At the blind end of a hand-driven worm shaft, a bearing must carry both the shaft and the worm's end thrust. It goes into a 14 mm bore, 12.9 mm deep, in a cast iron lug. The 11.94 mm shaft reaches 11.9 mm into that bore. The worm's end face, 24 mm across, turns 3.1 mm in front of the lug and needs about 0.1 mm of play. When the wheel is pulled hard onto a stop, the worm pushes toward the lug with 4.2 kN and sideways on this bearing with about 2.1 kN. It turns slowly, in grease, a few times a year. The bearing is put in from the worm's side before the worm is there. Make 4,000 a year.

A flanged bush takes both loads in one piece. The flange is 24 mm across, as wide as the worm's face, and 3 mm thick, which leaves the 0.1 mm of play. It rests on the lug, so the thrust goes straight into the iron and not into the press fit.

Around its chamfered bore the flange offers 320 mm²: 4,200 / 320 = 13 MPa, modest for phosphor bronze at hand speed.

The seat is 14.03 mm across for a light press fit and 12 mm long, short of the bore's end. The sideways load gives 2,100 / (12 × 12) = 15 MPa. Small chamfers lead the seat into the lug and the shaft into the bush. It is turned from bar with bore and seat in one chucking, so the shaft runs true to the lug.

The part in FreeCAD (millimetres):

```python
"""Short bush."""

import FreeCAD as App
import Part
from FreeCAD import Vector

SHAFT_D = 12
THRUST_D = 24
THRUST_T = 3
LUG_BORE = 14
BUSH_D = LUG_BORE + 0.03
SHORT_BUSH = 12

bore, r = SHAFT_D / 2, BUSH_D / 2

points = [
    (bore, SHORT_BUSH - 0.5),
    (bore + 0.5, SHORT_BUSH),
    (r - 0.4, SHORT_BUSH),
    (r, SHORT_BUSH - 0.4),
    (r, 0),
    (THRUST_D / 2, 0),
    (THRUST_D / 2, -THRUST_T),
    (bore + 0.5, -THRUST_T),
    (bore, -THRUST_T + 0.5),
]
profile = Part.makePolygon([Vector(x, 0, z) for x, z in points + points[:1]])

result = Part.Face(profile).revolve(Vector(0, 0, 0), Vector(0, 0, 1), 360)
Part.show(result)
```
